This housing links a robot's elbow joint J3 to its forearm roll joint J4, and encloses the roll motor. Origin on J4 above J3; x along J4, y along J3, z up.
- J3: 80 below. Arm cheeks at y ±72.5.
- J3 reducer: nose 113, output 80 at y −47, eight M10 on 55, a 6 mm pin on 68 at 22.5° from x towards −z. Peak 340 N m.
- J3 bearing: 100 × 10, from y 59.
- J3 stop: sleeve 24 at radius 70.5, reaching y 52.5, sweeping −120.5° to 140.5° from x towards −z.
- J4 reducer: face x 232, pilot 50, outside 90, twelve M3 on 84, a 3 mm pin on 83 at 195° from y towards z; grease ports y 31, z ±10.5.
- J4 seal: 100 × 10. Forearm from x 270; its 6 mm stop pin, radius 56.5, swings ±163° from −z.
- Motor bracket: M5 at x 174, y ±46, z 24.
- Lid: plane through z 35, rising 2.7° forward, seven M4.
- Harness tie: M6 at (100, 42, 0).
- J3 origin: 6 mm pin through the left cheek into the hub, radius 72, 210° from x towards −z.
- J4 origin: flat at y −68.5, z −14, level with one on the forearm.
- Accessory pad: top z 64, two M4 at x 245, y ±14.
- Oil mist; 300 yearly.

Two joints at right angles must stay true to each other, so I make one housing and bore both in it. At 300 a year a hollow shape like this suits sand-cast A356, with 3 mm left on the fits for milling.

It is 140 wide, which leaves 2.5 mm to each cheek. The walls are 6 mm, set by pouring and by threads more than by strength. Round J3 it is a 180 mm hub with 1° of draft each way. A 14 mm web takes the eight M10 screws, each passing 340 / (8 × 0.0275) = 1.5 kN.

The J3 stop groove, 19 mm deep in thick metal, is cast in and milled to size. At J4 a 12 mm wall gives the M3 screws 9 mm of thread, and grease runs through drillings in that wall from the left side. The top is open under the lid, so the motor goes in on its bracket from above. Ribs join the bracket lugs to the lid's ledge and feed them with metal.

CAD program (build123d, mm):

```python
"""Elbow."""

import math
from collections import namedtuple
from functools import cache
from build123d import *

ELBOW_OFFSET = 80
RANGE = dict(J1=(-170, 170), J2=(-100, 135), J3=(-100, 160), J4=(-160, 160), J5=(-120, 120), J6=(-360, 360))
OVERRUN = dict(J1=0.5, J2=0.5, J3=0.5, J4=3, J5=1)
STOP = {axis: (RANGE[axis][0] - past, RANGE[axis][1] + past) for axis, past in OVERRUN.items()}
ORIGIN, ORIGIN_PIN = dict(J1=-100, J2=0, J3=0), 6
X, Y, Z = Vector(1, 0, 0), Vector(0, 1, 0), Vector(0, 0, 1)
RIGHT, LEFT = -1, 1
SIDES = (RIGHT, LEFT)
DRAFT = math.tan(math.radians(1))
STOCK, LEAD_IN, BLEND, REAMER_ROOM = 3, 0.5, 4, 0.5
PITCH = {3: 0.5, 4: 0.7, 5: 0.8, 6: 1, 8: 1.25, 10: 1.5, 12: 1.75, 24: 1.5}
CLEAR = {3: 3.4, 4: 4.5, 5: 5.5, 6: 6.6, 8: 9, 10: 11, 12: 14}
DOWEL = {3: 8, 4: 10, 6: 16}  # ISO 2338: length by diameter
Bolts = namedtuple("Bolts", "circle count size start", defaults=(0,))
Cup = namedtuple("Cup", "outside flange nose housing length gear cam cup output centre bolts output_bolts pin output_pin shaft tip", defaults=(0,))
J3_GEAR = Cup(138, 26, 113, 57, 62, 84, (9, 20), 40, 80, 26, Bolts(125, 12, 6), Bolts(55, 8, 10), Bolts(126, 1, 6, 15), Bolts(68, 1, 6, 22.5), 14)
Hat = namedtuple("Hat", "outside flange spline length gear spigot shaft bore reach bolts output_bolts guide_bolts pin output_pin")
J4_GEAR = Hat(90, 22, 72, 34, 52, 50, 30, 21, 30, Bolts(84, 12, 3), Bolts(62, 12, 3), Bolts(32, 3, 3), Bolts(83, 1, 3, 195), Bolts(62, 1, 3, 15))
O_RING = 1.5
O_RING_DEPTH = 1.1
FACE_RING = {"J2 motor": 73, "J4 port": 4, "J6 motor": 33, "J6 seat": 45}  # bores of the O-rings that lie in a face
J4_PORTS = [(31, side * 10.5) for side in SIDES]
Bearing = namedtuple("Bearing", "bore outside width shaft seat")
B6816 = Bearing(80, 100, 10, 79.98, 99.98)
Stub = namedtuple("Stub", "bearing pilot bore length outside flange bolts")
J3_STUB = Stub(B6816, 82, 68, 24, 106, 6, Bolts(94, 6, 5))
J3_STOP = Bolts(141, 1, 24, -50)
J4_STOP = Bolts(113, 1, 6, 270)
Pin = namedtuple("Pin", "head body nose")
J3_PIN = Pin((29, 3), (25, 17), (16, 20))
J3_ORIGIN = Bolts(144, 1, ORIGIN_PIN, 120)
Flat = namedtuple("Flat", "name at way length width depth radius turn", defaults=(0, 0))
Seat = namedtuple("Seat", "name at way diameter depth cored lead_in through", defaults=(0, LEAD_IN, False))
Holes = namedtuple("Holes", "name points way diameter depth kind through pitch", defaults=("drill", False, None))
Track = namedtuple("Track", "name at way radius width depth start end")
Boss = namedtuple("Boss", "name at way diameter depth spare")
Groove = namedtuple("Groove", "name at way diameter width depth")
Rebate = namedtuple("Rebate", "name floor way outline inset depth")


def facing(at, way):
    """The plane at a point that looks along way."""
    return Plane(at, x_dir=Y if abs(way.X) > 0.5 else X - way * way.X, z_dir=way)


def polar(radius, angle):
    return radius * math.cos(math.radians(angle)), radius * math.sin(math.radians(angle))


def ring(bolts, at=(0, 0, 0), way=Z):
    return [facing(at, way).from_local_coords(polar(bolts.circle / 2, bolts.start + k * 360 / bolts.count)) for k in range(bolts.count)]


def at_z(points, z):
    return [(x, y, z) for x, y in points]


def tapped(name, points, way, size, depth, through=False, pitch=None):
    return Holes(name, points, way, size, depth, "tap", through, pitch or PITCH[size])


def clearance(name, points, way, size, depth):
    return Holes(name, points, way, CLEAR[size], depth, "drill", True)


def dowel_hole(bolts, at, axis, way):
    return Holes("dowel hole", ring(bolts, at, axis), way, bolts.size, DOWEL[bolts.size] / 2 + 0.5, "ream")


def swung(bolts, angle):
    return bolts._replace(start=bolts.start + angle)


def stop_track(stop, at, way, play, depth, turns):
    """The groove whose ends a stop pin meets when it has swung through turns."""
    short = math.degrees(2 * play / stop.circle)
    return Track("stop track", at, way, stop.circle / 2, stop.size + 2 * play, depth, stop.start + min(turns) + short, stop.start + max(turns) - short)


def track_arcs(track):
    """Start, middle and end of the four arcs round a track, anticlockwise."""
    r, angles = track.width / 2, (track.start, (track.start + track.end) / 2, track.end)
    outer, inner = ([Vector(polar(track.radius + side * r, angle)) for angle in angles] for side in (1, -1))
    first, last = (Vector(polar(track.radius, angle)) + Vector(polar(r, angle + turn)) for angle, turn in ((track.start, -90), (track.end, 90)))
    return [outer, (outer[2], last, inner[2]), inner[::-1], (inner[0], first, outer[0])]


def half_section(points):
    """The face that is revolved about z, from (radius, z) corners."""
    return Face(Wire.make_polygon([(r, 0, z) for r, z in points]))


def band(inner, outer, low, high):
    return (inner, low), (outer, low), (outer, high), (inner, high)


def cutters(feature):
    """What one machined feature takes away."""
    if isinstance(feature, Flat):
        floor = Face.make_rect(feature.length, feature.width)
        floor = floor.fillet_2d(feature.radius, floor.vertices()) if feature.radius else floor
        return [Solid.extrude(facing(feature.at, feature.way) * floor.rotate(Axis.Z, feature.turn), feature.way * feature.depth)]
    if isinstance(feature, Track):
        floor = Face(Wire([Edge.make_three_point_arc(*arc) for arc in track_arcs(feature)]))
        return [Solid.extrude(facing(feature.at, feature.way) * floor, feature.way * feature.depth)]
    if isinstance(feature, Rebate):
        return [Solid.extrude(across(feature.floor) * outline(feature.outline, feature.inset), feature.way * feature.depth)]
    r, depth = feature.diameter / 2, feature.depth
    if isinstance(feature, Boss):
        section, points = band(r, r + feature.spare, 0, depth), [feature.at]
    elif isinstance(feature, Groove):
        section, points = band(r - feature.width / 2, r + feature.width / 2, -depth, 0), [feature.at]
    elif isinstance(feature, Seat):
        mouth = [(r, depth - feature.lead_in), (r + feature.lead_in, depth)] if feature.lead_in else [(r, depth)]
        section, points = [(0, 0), (r, 0), *mouth, (0, depth)], [feature.at]
    elif feature.through or feature.kind == "counterbore":
        section, points = [(0, 0), (r, 0), (r, -depth), (0, -depth)], feature.points
    elif feature.kind == "flat ream":
        section, points = [(0, 0), (r, 0), (r, -depth), (r - 0.1, -depth), (r - 0.1, -depth - REAMER_ROOM), (0, -depth - REAMER_ROOM)], feature.points
    elif feature.kind == "drill":
        section, points = [(0, 0), (r, 0), (r, -depth), (0, -depth - 0.6 * r)], feature.points
    else:
        pilot, end = (r - feature.pitch / 2, depth + 2 * feature.pitch) if feature.kind == "tap" else (r - 0.1, depth + 1)
        section, points = [(0, 0), (r, 0), (r, -depth), (pilot, -depth), (pilot, -end), (0, -end - 0.6 * pilot)], feature.points
    tool = Solid.revolve(half_section(section), 360, Axis.Z)
    return [facing(point, feature.way) * tool for point in points]


def machine(*features):
    for feature in features:
        add(cutters(feature), mode=Mode.SUBTRACT)


def outline(circles, inset=0):
    """The face bounded by arcs (u, v, radius) and their tangents, anticlockwise; a negative radius is a hollow."""
    circles = [(Vector(u, v), r - inset) for u, v, r in circles]
    normals = []
    for (a, ra), (b, rb) in zip(circles, circles[1:] + circles[:1]):
        along, lean = (b - a).normalized(), (ra - rb) / (b - a).length
        normals.append(along * lean + along.cross(Z) * math.sqrt(max(round(1 - lean ** 2, 12), 0)))
    rim = []
    for k, (centre, r) in enumerate(circles):
        onward, onward_r = circles[(k + 1) % len(circles)]
        rim.append(Edge.make_tangent_arc(centre + normals[k - 1] * r, Z.cross(normals[k - 1]), centre + normals[k] * r))
        start, end = centre + normals[k] * r, onward + normals[k] * onward_r
        if (end - start).length > 0.001:
            rim.append(Edge.make_line(start, end))
    return Face(Wire(rim))


def oblong(u0, u1, v0, v1, r):
    return [(u1 - r, v1 - r, r), (u0 + r, v1 - r, r), (u0 + r, v0 + r, r), (u1 - r, v0 + r, r)]


def crowned(u0, crown0, u1, crown1, half, radius=0):
    """A section with flat sides at v = +-half, and ends that bulge beyond u0 and u1."""
    face = Face(Wire([Edge.make_three_point_arc((u1, -half), (u1 + crown1, 0), (u1, half)), Edge.make_line((u1, half), (u0, half)),
                      Edge.make_three_point_arc((u0, half), (u0 - crown0, 0), (u0, -half)), Edge.make_line((u0, -half), (u1, -half))]))
    return face.fillet_2d(radius, face.vertices()) if radius else face


def lofted(sections, ruled=False):
    return Solid.make_loft([section.outer_wire() for section in sections], ruled)


def across(y):
    return Plane.XZ.offset(-y)


def slab(circles, y0, y1, inset=0, true_at=0, draft=DRAFT):
    """An (x, z) outline from y0 to y1. It has its true size at +-true_at, and draft away from y = 0."""
    levels = (y0, 0, y1) if y0 * y1 < 0 and draft else (y0, y1)
    return lofted([across(y) * outline(circles, inset + (abs(y) - true_at) * draft) for y in levels], True)


def tower(circles, z0, z1, inset=0, draft=DRAFT):
    """An (x, y) outline from z0 to z1, with draft away from z0."""
    return lofted([Plane.XY.offset(z) * outline(circles, inset + abs(z - z0) * draft) for z in (z0, z1)], True)


def rod(at, way, diameter, length, draft=0):
    if draft:
        return Solid.make_cone(diameter / 2, diameter / 2 - length * draft, length, facing(at, way))
    return Solid.make_cylinder(diameter / 2, length, facing(at, way))


def block(x0, x1, y0, y1, z0, z1):
    return Solid.make_box(abs(x1 - x0), abs(y1 - y0), abs(z1 - z0), Plane((min(x0, x1), min(y0, y1), min(z0, z1))))


FORK_INNER = 72.5
FORK_SEAT = 83
ELBOW_HALF, ELBOW_WALL, ELBOW_HUB, ELBOW_END, J4_SEAT, J4_WALL = 70, 6, 180, 269, 232, 12
ELBOW_ROWS = [(-100, -85, 5, 52, 11), (212, -85, 5, 52, 11), (244, -61, 4, 52, 11), (ELBOW_END + STOCK, -61, 4, 52, 11)]
DOME_ROWS = [(-95, -55, 4), (-45, -74, 7), (-10, -50, 26), (15, -20, 38), (38, 11, 43), (66, 56, 44)]
LID_SLOPE, LID_HEIGHT, LID_END = 2.7, 35, 230
LID_PLANE = Plane((0, 0, LID_HEIGHT), x_dir=X.rotate(Axis.Y, -LID_SLOPE), z_dir=Z.rotate(Axis.Y, -LID_SLOPE))
LID_SCREWS = [(-19, 0), *[(x, side * y) for x, y in ((12, 61), (116, 63), (223, 63)) for side in SIDES]]
LID_OPENING = [(207, 48, 8), (40, 12, 44), (40, -12, 44), (207, -48, 8)]
J3_OUTPUT = J3_GEAR.length - J3_GEAR.flange - FORK_SEAT
J3_WEB = 14
BRACKET_SEAT = 24
J4_SEAL = (J4_GEAR.spline, 100, 10)
J4_BORE, J4_SEAL_SEAT, J3_TRACK_FLOOR, J4_STOP_STANDS = 97, ELBOW_END - LEAD_IN - J4_SEAL[2], FORK_INNER - J3_PIN.nose[1] - 1.5, 6
BRACKET_SCREWS = [(174, side * 46) for side in SIDES]
PAD_X, PAD_TOP = 249, 64
J3_OUTPUT_HOLES = clearance("J3 output screws", ring(J3_GEAR.output_bolts, (0, J3_OUTPUT, -ELBOW_OFFSET), Y), -Y, 10, J3_WEB)
J4_GEAR_TAPS = tapped("J4 reducer screws", ring(J4_GEAR.bolts, (J4_SEAT, 0, 0), X), X, 3, 9)
BRACKET_TAPS = tapped("motor bracket screws", at_z(BRACKET_SCREWS, BRACKET_SEAT), Z, 5, 11, True)
LID_TAPS = tapped("lid screws", [LID_PLANE.from_local_coords(p) for p in LID_SCREWS], LID_PLANE.z_dir, 4, 8)
ELBOW_TIE = tapped("tie screw", [(100, 42, 0)], Z, 6, ELBOW_WALL, True)
J3_TRACK = stop_track(J3_STOP, (0, J3_TRACK_FLOOR, -ELBOW_OFFSET), Y, 1, ELBOW_HALF - J3_TRACK_FLOOR, [90 - end for end in STOP["J3"]])
J4_GREASE = tapped("grease holes", [(J4_SEAT - J4_WALL / 2, ELBOW_HALF, z) for _, z in J4_PORTS], Y, 6, 10)
J4_PORT_SEATS = Holes("O-ring seats", [(J4_SEAT, y, z) for y, z in J4_PORTS], X, FACE_RING["J4 port"] + 2 * O_RING, O_RING_DEPTH, "counterbore")
ELBOW_CUTS = [
    Seat("J3 reducer room", (0, J3_OUTPUT - 3, -ELBOW_OFFSET), -Y, J3_GEAR.nose + 3, ELBOW_HALF + J3_OUTPUT - 3, 30),
    Seat("J3 output seat", (0, J3_OUTPUT, -ELBOW_OFFSET), -Y, J3_GEAR.output, 3, 30),
    J3_OUTPUT_HOLES, dowel_hole(J3_GEAR.output_pin, (0, J3_OUTPUT, -ELBOW_OFFSET), Y, -Y),
    Flat("origin mark", (ELBOW_END - 4, 1.5 - ELBOW_HALF, -14), -Y, 14, 11, 2, 2.5),
    J3_TRACK,
    Holes("origin hole", ring(swung(J3_ORIGIN, 90 - ORIGIN["J3"]), (0, ELBOW_HALF, -ELBOW_OFFSET), Y), Y, ORIGIN_PIN, 10, "ream"),
    Seat("J3 bearing seat", (0, FORK_SEAT - J3_STUB.length, -ELBOW_OFFSET), Y, B6816.seat, ELBOW_HALF - FORK_SEAT + J3_STUB.length, 93),
    Seat("J3 screw face", (0, J3_OUTPUT + J3_WEB, -ELBOW_OFFSET), Y, 76, 2, 30, 0),
    J4_GREASE, Holes("grease ways", J4_GREASE.points, Y, 5, ELBOW_HALF - J4_PORTS[0][0] + 1),
    Flat("roll joint face", (ELBOW_END, 0, 0), X, 144, 136, STOCK),
    Seat("J4 seal seat", (J4_SEAL_SEAT, 0, 0), X, J4_SEAL[1], ELBOW_END - J4_SEAL_SEAT, J4_BORE - 2 * STOCK),
    Seat("J4 reducer room", (J4_SEAT, 0, 0), X, J4_BORE, J4_SEAL_SEAT - J4_SEAT, J4_GEAR.spigot - 2 * STOCK, 0),
    stop_track(J4_STOP, (ELBOW_END - J4_STOP_STANDS, 0, 0), X, 0.5, J4_STOP_STANDS, STOP["J4"]),
    Seat("J4 pilot", (J4_SEAT - J4_WALL, 0, 0), X, J4_GEAR.spigot, J4_WALL, J4_GEAR.spigot - 2 * STOCK, through=True),
    J4_GEAR_TAPS, dowel_hole(J4_GEAR.pin, (J4_SEAT, 0, 0), X, X),
    J4_PORT_SEATS, Holes("grease ports", J4_PORT_SEATS.points, X, 3, J4_WALL / 2),
    *[Seat("bracket pad", point, Z, 18, STOCK, 0, 0) for point in BRACKET_TAPS.points],
    BRACKET_TAPS, ELBOW_TIE,
    tapped("accessory holes", [(PAD_X - 4, side * 14, PAD_TOP + 0.5) for side in SIDES], Z, 4, 7),
    Flat("lid seat", LID_PLANE.from_local_coords((LID_END - 140, 0)), LID_PLANE.z_dir, 280, 164, 22, 10),
    LID_TAPS]


def roll_section(x, bottom, low_crown, top, high_crown, wall=0):
    return Plane((x, 0, 0), x_dir=Z, z_dir=X) * crowned(bottom + wall, low_crown, top - wall, high_crown, ELBOW_HALF - wall, 5)


def elbow_dome(wall=0):
    return lofted([Plane.XY.offset(z) * crowned(rear + 1.4 * wall, crown, 300, 5, ELBOW_HALF + 2) for z, rear, crown in DOME_ROWS])


@cache
def elbow_skin():
    with BuildPart() as skin:
        loft([roll_section(*row) for row in ELBOW_ROWS], ruled=True)
        add(elbow_dome(), mode=Mode.INTERSECT)
        fillet(skin.faces().sort_by(Axis.X)[0].edges(), BLEND)
        add(LID_PLANE * slab(oblong(-120, LID_END - STOCK, STOCK + 1, 80, 3), -80, 80, draft=-DRAFT), mode=Mode.SUBTRACT)
        hub = [(0, -ELBOW_HALF), (ELBOW_HUB / 2, -ELBOW_HALF), (ELBOW_HUB / 2 + ELBOW_HALF * DRAFT, 0), (ELBOW_HUB / 2, ELBOW_HALF), (0, ELBOW_HALF)]
        revolve(facing((0, 0, -ELBOW_OFFSET), Y) * half_section(hub), Axis((0, 0, -ELBOW_OFFSET), Y))
        add(tower(oblong(PAD_X - 12, PAD_X + 12, -34, 34, 6), PAD_TOP - 8, PAD_TOP, draft=0.2))  # accessory pad
    return skin.part


@cache
def elbow_room():
    inside = ELBOW_HALF - ELBOW_WALL
    with BuildPart() as room:
        loft([roll_section(*row, ELBOW_WALL) for row in ELBOW_ROWS], ruled=True)
        add(elbow_dome(ELBOW_WALL), mode=Mode.INTERSECT)
        add([LID_PLANE * block(-120, 300, -80, 80, -12, 80), block(J4_SEAT - J4_WALL, 300, -80, 80, -100, 80)], mode=Mode.SUBTRACT)
        add(rod((0, -inside, -ELBOW_OFFSET), Y, ELBOW_HUB - 2 * ELBOW_WALL, 2 * inside))
        add(LID_PLANE * tower(LID_OPENING, -20, 2 * STOCK, draft=0))
        add(rod((0, J3_OUTPUT + J3_WEB + 2, -ELBOW_OFFSET), -Y, J3_GEAR.nose + 17, 40), mode=Mode.SUBTRACT)
        add(rod((0, J3_TRACK_FLOOR - 4.5, -ELBOW_OFFSET), Y, ELBOW_HUB - 4, 25), mode=Mode.SUBTRACT)
        add(cutters(J3_TRACK._replace(at=Vector(J3_TRACK.at) + Y * STOCK, width=J3_TRACK.width - 2 * STOCK, depth=J3_TRACK.depth - STOCK)))
        x, y, z = ELBOW_TIE.points[0]
        add(tower([(x, y, 8), (x, ELBOW_HALF, 8)], z - ELBOW_TIE.depth, z, draft=0), mode=Mode.SUBTRACT)
        for x, y in BRACKET_SCREWS:
            add([tower([(x, y, 8), (x, 1.5 * y, 8)], BRACKET_SEAT - BRACKET_TAPS.depth, BRACKET_SEAT - 1, draft=0), rod((x, y, BRACKET_SEAT - 1), Z, 15, STOCK)], mode=Mode.SUBTRACT)
            add(rod((x, math.copysign(inside, y), BRACKET_SEAT - 1), Z, 15, 12), mode=Mode.SUBTRACT)  # the lid's ledge feeds the lug through this rib
        add([rod((0, ELBOW_HALF, -ELBOW_OFFSET), -Y, 93, 25), rod((0, -ELBOW_HALF, -ELBOW_OFFSET), Y, 30, 50)])
        add(rod((0, -ELBOW_HALF, -ELBOW_OFFSET), Y, J3_GEAR.nose - STOCK, ELBOW_HALF + J3_OUTPUT - 2 * STOCK))
        add([rod((J4_SEAT - 20, 0, 0), X, J4_GEAR.spigot - 2 * STOCK, 30), rod((J4_SEAT + STOCK, 0, 0), X, J4_BORE - 2 * STOCK, ELBOW_END - J4_SEAT)])
    return room.part


skin = elbow_skin()
room = elbow_room()
cuts = ELBOW_CUTS

with BuildPart() as part:
    add(skin)
    add(room, mode=Mode.SUBTRACT)
    machine(*cuts)

result = part.part
```
